Steel shafts of 3 mm run through stamped walls 1.21 mm thick in a car radio, and each passage needs a bearing in a 4.8 mm hole. There are four in a radio, or 400,000 a year. Taking the wall's outer face as datum, a gear may turn from 1.0 mm outwards, and a pinion or roller from 1.8 mm inwards. On two of the walls the hole is open upwards through a 3.2 mm slot: the shaft is dropped in there first, and the bearing, slid on from the outside, must then lock it in. The highest load is 32 N, at low speed and with no later oiling, in air of -20 to 70 °C. One shaft has a flat 1 mm from its axis that runs through the bearing.

Steel turning in a punched edge would wear, and there is no later oiling, so I mould the bush in acetal, which runs dry on steel. The load is light: 32 N over 3 x 2.4 mm is about 4 MPa. That holds for a round shaft. Where the flat faces the load, it doesn't touch the bore: the shaft rides on the flat's two edges, 2.24 mm apart, with about 22 N on each. Even on a strip 0.1 mm wide that is 22 / (0.1 x 2.4) = 92 MPa, above acetal's yield of some 65 MPa, so the edges will bed into the bore. They must be free of burrs, or they would scrape it. How far they wear it is still to be tested: dry, under 32 N and at 70 °C, over the turns of a radio's life.

The barrel is 4.88 mm across for a 4.8 mm hole, so it presses in and needs no other fixing. The bore is 3.2 mm; even if the press fit closed it by the full 0.08 mm, the shaft would keep 0.12 mm of play.

The barrel is 1.6 mm long. It fills the wall's thickness and still ends 0.2 mm short of the pinion. A flange of 6.2 mm, 0.8 mm thick, stops it at the outer face and leaves 0.2 mm to the gear. Because the barrel fills the round hole, the shaft can no longer rise into the slot.

The model, in CadQuery:

```python
"""Bush."""

import cadquery as cq

TIGHT = 0.08
SHAFT_D = 3
BUSH_D = 4.8
BUSH_FLANGE = 0.8
BUSH_L = 1.6


bush = (
    cq.Workplane("XY")
    .circle(6.2 / 2)
    .extrude(BUSH_FLANGE)
    .union(cq.Workplane("XY").circle((BUSH_D + TIGHT) / 2).extrude(-BUSH_L))
    .faces(">Z")
    .workplane(origin=(0, 0, 0))
    .hole(SHAFT_D + 0.2)
)

result = bush
```
